A robot's gripper presses on cartons with flat blades: two on its moving jaw and one as a side guide. One design should serve all three places, 3,600 a year. Heights are from the jaw's screw line.

- Jaw: a beam with two M6 threads 60 mm apart. It backs the blade down to 11 mm below the line.
- Guide: the edge of a 12 mm deck, against the blade's front, with two M6 threads, 11 mm above the line. One is on the centre line and one 40 mm to the left, seen from the cartons.
- On the jaw, a rubber facing, 116 x 80 x 3 mm, covers the front from 47 to 127 mm below.
- A steel tip, 116 mm wide and 3 mm thick, goes on all three blades from 127 mm down. Its two M4 threads are 44 mm apart, 141 mm below. Behind it, a 20 mm wide sensor stands 48 mm to one side or the other, with its lead upward.
- The jaw's two blades share 917 N. Cartons reach no higher than 50 mm below the screw line, and must not catch on screws.

The blade is a cantilever below the jaw's beam. Half the clamp force, 459 N, acts at the facing's middle, 76 mm below the beam's edge: 35 N m. A 6 mm plate, 116 mm wide, has a modulus of 696 mm³, so stress is 50 MPa and the blade bends about 0.5 mm. In 6061-T6 that is ample, and the piece stays thin enough to slip between cartons.

It is laser-cut, drilled and painted. The body is 116 x 150 mm, as wide as facing and tip. Below it, a tongue 26 mm long carries the tip. The tongue narrows from 76 to 64 mm, which leaves both corners free for the sensor's lead, so the same blade works on either side.

The M4 heads sink 3 mm into the back, and no screw stands out at the front where cartons reach. A normal M4 head is 4 mm high and would stand 1 mm out of the back, toward the next carton. The tips therefore need low-head screws DIN 7984, whose 2.8 mm heads sink fully. Both sets of M6 holes, for jaw and guide, are in every blade. That saves a second part number for two extra holes.

The model, in CadQuery:

```python
"""Blade. The origin is the middle of the body's back, 52 mm below the jaw's screw line; y points up and z to the front."""

import math
import cadquery as cq

CLEARANCE = {3: 3.4, 4: 4.5, 5: 5.5, 6: 6.6, 8: 9, 10: 11, 12: 13.5, 16: 17.5}  # ISO 273
HEAD = {3: (5.5, 2.5), 4: (7, 3), 5: (8.5, 4), 6: (10, 5), 8: (13, 6), 10: (16, 8), 12: (18, 10), 16: (24, 14)}  # ISO 4762: head, key

BLADE, BLADE_TONGUE = (116, 150, 6), (38, 32, 26)  # half width at root and end, length
(wide, high, t), (root, end, length) = BLADE, BLADE_TONGUE

BLADE_BOLTS = [(-30, 52), (30, 52)]
GUIDE_BOLTS = [(0, 63), (-40, 63)]
TIP_BOLTS = [(x, -high / 2 - 14) for x in (-22, 22)]

side = [(wide / 2, high / 2), (wide / 2, -high / 2), (root, -high / 2), (end, -high / 2 - length)]

result = (
    cq.Workplane("XY")
    .polyline(side + [(-x, y) for x, y in side[::-1]])
    .close()
    .extrude(t)
    .edges("|Z")
    .fillet(4)
    .pushPoints(BLADE_BOLTS + GUIDE_BOLTS)
    .circle(CLEARANCE[6] / 2)
    .cutBlind(t)
    .pushPoints(TIP_BOLTS)
    .circle(CLEARANCE[4] / 2)
    .cutBlind(t)
    .pushPoints(TIP_BOLTS)
    .circle(math.ceil(HEAD[4][0] * 1.1) / 2)
    .cutBlind(3)
)
```
